A housing top on a roller cart carries a pallet guide and has to be held down on the beam that carries the rollers. The beam is an 8 mm steel angle with a 10 mm inner bend radius. Taking the web's deck-side face and the beam's underside as zero, the web is 118 mm high and the foot runs back 80 mm. The top's underside lies at 148 mm, and its M10 screw comes down 15 mm behind the web's face.

There are four such points on each of two beams. A pallet can push each with 2.8 kN away from the deck, 57 mm above the top's underside. Nothing may stand out past the web's face, where the rollers are. Make 480 a year.

The support must stand in the angle, rise past the web and offer a thread beside it. A single plate does all three: 20 mm S235, laser cut, welded into the beam and tapped afterwards.

It stands on the foot back to 70 mm and slopes up to a head 30 mm deep. The head reaches forward over the web, with 2 mm of air above it, and stops flush with the web's face. That puts the screw in the middle of the head. The lower corner is clipped to clear the beam's bend.

At the web's upper edge, behind the web, the plate is 31 mm deep. There 2.8 kN on an 85 mm lever gives 238 N m, about 73 MPa. The 20 mm thickness is for the thread: M10 in the plate's edge leaves 5 mm on each side. It is tapped 18 mm deep.

CAD program (CadQuery, mm):

```python
"""Top bracket. Welded into the roller beam's angle; x = 0 is the web's deck-side face, y = 0 the beam's underside."""

import cadquery as cq

PITCH = {3: 0.5, 4: 0.7, 5: 0.8, 6: 1, 8: 1.25, 10: 1.5, 12: 1.75, 16: 2, 20: 2.5}  # ISO 261 coarse
TAP_DRILL = {3: 2.5, 4: 3.3, 5: 4.2, 6: 5, 8: 6.8, 10: 8.5, 12: 10.2, 16: 14, 20: 17.5}
BEARER = (140, 70, 114, 14)  # 43 kg/m rail: height, head, foot, web
RAIL = (80, 43, 80, 8)  # 15 kg/m running rail
RAIL_TOP = BEARER[0] + RAIL[0]
HEIGHT = 750
CLEARANCE = 50
BOTTOM = RAIL_TOP + CLEARANCE
TOP = BOTTOM + HEIGHT
SKIN = 5
FORK = (150, 100, 8)
FORK_Z = 437
SILL = (120, 200, 12)
SILL_Z = FORK_Z + FORK[1] / 2  # underside
DECK_BEAM = (160, 160, 10)
DECK_BEAM_TOP = SILL_Z + SILL[1] + DECK_BEAM[1]
DECK_BAR = (70, 20)
ROLLER_BEAM, ROLLER_BEAM_R = (80, 118, 8), 10
TOP_BRACKET, BRACKET_HEAD, BRACKET_TAP = (70, 20), (-30, 0), 18  # each top is screwed to four of these, which take the thrust on its guide
TOP_SCREW_BACK = 15


def tapped_hole(d, depth):
    """A blind thread below z = 0, with the drill run three pitches deeper."""
    core, drilled = TAP_DRILL[d] / 2, depth + 3 * PITCH[d]
    return (
        cq.Workplane("XZ")
        .polyline([(0, 0), (d / 2, 0), (d / 2, -depth), (core, -depth), (core, -drilled), (0, -drilled - 0.6 * core)])
        .close()
        .revolve(360, (0, 0), (0, 1))
    )


BEAM_Z = DECK_BEAM_TOP + DECK_BAR[1]  # underside of the roller beams

(depth, thickness), (back, front), (_, height, t) = TOP_BRACKET, BRACKET_HEAD, ROLLER_BEAM
top, heel = TOP - SKIN - BEAM_Z, t + ROLLER_BEAM_R
bracket = (
    cq.Workplane("XY")
    .polyline([(-depth, t), (-heel, t), (-t, heel), (-t, height + 2), (front, height + 2), (front, top), (back, top), (-depth, t + thickness)])
    .close()
    .extrude(thickness / 2, both=True)
    .cut(tapped_hole(10, BRACKET_TAP).rotate((0, 0, 0), (1, 0, 0), -90).translate((-TOP_SCREW_BACK, top, 0)))
)

result = bracket
```
